The slewing head of a lifting arm has two upright side plates, 192 mm apart, on a machined floor. This part ties their front edges together while letting the arm's links out. Heights are from the floor's top face.
- The sides' front edges are straight up to 302 mm. The part lies flush with them, its outer face 107 mm ahead of the link pins.
- Link pins at 241 and 341 mm. Both links swing 30° up and down. The lower one is 72 mm wide where it passes, the upper one 60, both central.
- The floor's edges alone set the spacing of the sides, so this part must not touch the floor.
- Load: a 50 N sideways push on the arm 2.1 m out, about 105 Nm of twist.
- Indoors. Quantity 40 a year.

A flat plate between the sides stiffens them against twist with the least work. I use 6 mm S235, laser cut, with no machining.

It is 191.5 mm wide and runs from 2 mm above the floor to 270 mm. The 2 mm gap keeps it off the floor. Laser cutting holds only about 0.2 mm either way, so a plate drawn as wide as the floor, 192 mm, could come out at 192.2 mm and hold the sides apart in place of the machined edges. Drawn at 191.5 mm, it comes out at 191.7 mm at most; the welds bridge the 0.25 mm that this width leaves on each side. The top stays within the straight part of the sides' edges.

A slot 78 mm wide, open at the top, lets the links through with 3 mm on each side of the lower one. With the lower link 30° down, its underside passes the plate about 145 mm above the floor. The slot's bottom is at 36 mm, with 8 mm corner radii, well clear of it. What remains is a U: two uprights 56.75 mm wide, welded along the sides, and a strip 34 mm high that joins them.

The model, in build123d:

```python
"""Head front. y points up, and the top face of the head's floor is at y = 970; z points ahead, with the outer face at z = 6."""

from build123d import *

HEAD_HALF = 105
HEAD_T = 9
HEAD_IN = HEAD_HALF - HEAD_T
HEAD_SPAN = 2 * HEAD_IN - 0.5  # of what is welded between the sides; narrower than the floor, which alone sets their spacing
DECK_Z = 950
DECK_T = 20
FRONT_GAP = 2  # the front plate stands that far above the floor
FRONT_T, FRONT_TOP, SLOT_W, SLOT_BOTTOM = 6, 1240, 78, 1006

bottom = DECK_Z + DECK_T + FRONT_GAP
with BuildPart() as part:
    with BuildSketch():
        with Locations((0, bottom)):
            Rectangle(HEAD_SPAN, FRONT_TOP - bottom, align=(Align.CENTER, Align.MIN))
        with Locations((0, SLOT_BOTTOM)):
            RectangleRounded(SLOT_W, FRONT_TOP, 8, align=(Align.CENTER, Align.MIN), mode=Mode.SUBTRACT)
    extrude(amount=FRONT_T)

result = part.part
```
